A video transmitter in a small camera housing makes 1 W under a flat metal can of 17 x 12 mm. An aluminium heat plate, larger than the can on every side, lies parallel to it at 0.85 mm. This part must carry the heat across that gap, make up for small errors in it, and not push hard enough to bow the 0.8 mm circuit board, which two screws hold 26 mm apart. The air around it can reach 35 °C outside the housing. Yearly need: 50,000.

Still air in the gap would be hopeless: 1 W × 0.85 mm / (0.026 W/m·K × 204 mm²) is 160 K. A soft, filled silicone sheet closes it. Even at a modest 1 W/m·K the drop is about 4 K, so a costly grade gains little.

I take 1 mm sheet. The gap squeezes it by 0.15 mm, or 15%, which keeps both faces in contact when the gap varies a little and stays gentle on the board. The outline is the can's full 17 x 12 mm, since all of that area conducts. Corners of 1 mm radius suit a steel-rule die, and a flat piece of soft sheet needs no other tool.

CAD program (CadQuery, mm):

```python
"""Thermal pad."""

import cadquery as cq

VIDEO_CAN = (17, 12, 2)
PAD_T = 1


def make_block(w, l, h, r):
    return (
        cq.Workplane("XY")
        .box(w, l, h, centered=(True, True, False))
        .edges("|Z")
        .fillet(r)
    )


result = make_block(*VIDEO_CAN[:2], PAD_T, r=1)
```
